- Stands upright at one side of the camera bay in a small racing drone and carries one end of the camera's tilt axis.
- Two decks, each 2 mm thick, lie above and below, 35 mm apart, set by standoffs.
- Each deck has two slots for this plate, 4.7 x 1.75 mm with corner reliefs, 30.5 mm between centres along the craft.
- Standoffs 5 mm across stand in front and behind, 42 mm between centres, so 37 mm is free.
- The camera hangs on one screw a side, up to M3, at mid-height. Pilots want a choice of fore-and-aft position.
- Wires run past the plate close to both decks.
- It should not rattle, and there is no room for screws of its own.
- 6,000 a year. Carbon and glass sheet cannot be cut here.

With no room for screws, the decks themselves have to hold the plate. It is routed from 1.5 mm phenolic laminate, with a 4.5 mm tab at each corner.

Between its shoulders it is 35.08 mm high, 0.08 mm more than the standoffs. Tightening the top deck springs both decks onto it and stops the rattle. If the standoffs run long and the plate short, that grip goes and the tabs alone locate it.

The tabs end level with the decks' outer faces, and their corners are chamfered 0.3 mm to find the slots. A 1.8 mm round relief beside each tab lets the shoulder sit flat, since the cutter cannot leave a sharp corner.

The plate is 35 mm long, 1 mm clear of each standoff. A 17.4 mm wide recess, 3.7 mm deep, in the top and bottom edges passes the wires. Three 3.2 mm holes at mid-height, 5 mm apart, give the choice of camera position.

The part in CadQuery (millimetres):

```python
"""Side plate, drawn lying flat: x runs along the craft, y up and z across."""

import cadquery as cq

CAMERA_T = 1.5
TOP_T = 2
DECK_GAP = 35
SIDE_L, SIDE_TAB, SIDE_RELIEF = 35, 4.5, 1.8
SIDE_WAIST_L, SIDE_WAIST_DEPTH, SIDE_WAIST_R = 17.5, 3.7, 4.5  # wire ways along both decks
PIVOT_D, PIVOT_PITCH = 3.2, 5
SIDE_NIP = 0.08
TAB_LEAD = 0.3
SIDE_H = DECK_GAP + SIDE_NIP

x_out = SIDE_L / 2
x_in = x_out - SIDE_TAB
y_tab = DECK_GAP / 2 + TOP_T
y_deck = SIDE_H / 2

# one quarter of the outline, with its tab and corner relief
plate = (
    cq.Workplane("XY")
    .lineTo(x_out, 0)
    .lineTo(x_out, y_tab - TAB_LEAD)
    .lineTo(x_out - TAB_LEAD, y_tab)
    .lineTo(x_in + TAB_LEAD, y_tab)
    .lineTo(x_in, y_tab - TAB_LEAD)
    .lineTo(x_in, y_deck)
    .threePointArc(
        (x_in - SIDE_RELIEF / 2, y_deck - SIDE_RELIEF / 2),
        (x_in - SIDE_RELIEF, y_deck),
    )
    .lineTo(0, y_deck)
    .close()
    .extrude(CAMERA_T)
    .mirror("YZ", union=True)
    .mirror("XZ", union=True)
)

result = (
    plate.faces(">Z")
    .workplane(origin=(0, 0, CAMERA_T))
    .rarray(1, SIDE_H + 2 * (SIDE_WAIST_R - SIDE_WAIST_DEPTH), 1, 2)
    .slot2D(SIDE_WAIST_L, 2 * SIDE_WAIST_R)
    .cutBlind(-CAMERA_T)
    .faces(">Z")
    .workplane(origin=(0, 0, CAMERA_T))
    .rarray(PIVOT_PITCH, 1, 3, 1)
    .hole(PIVOT_D)
)
```
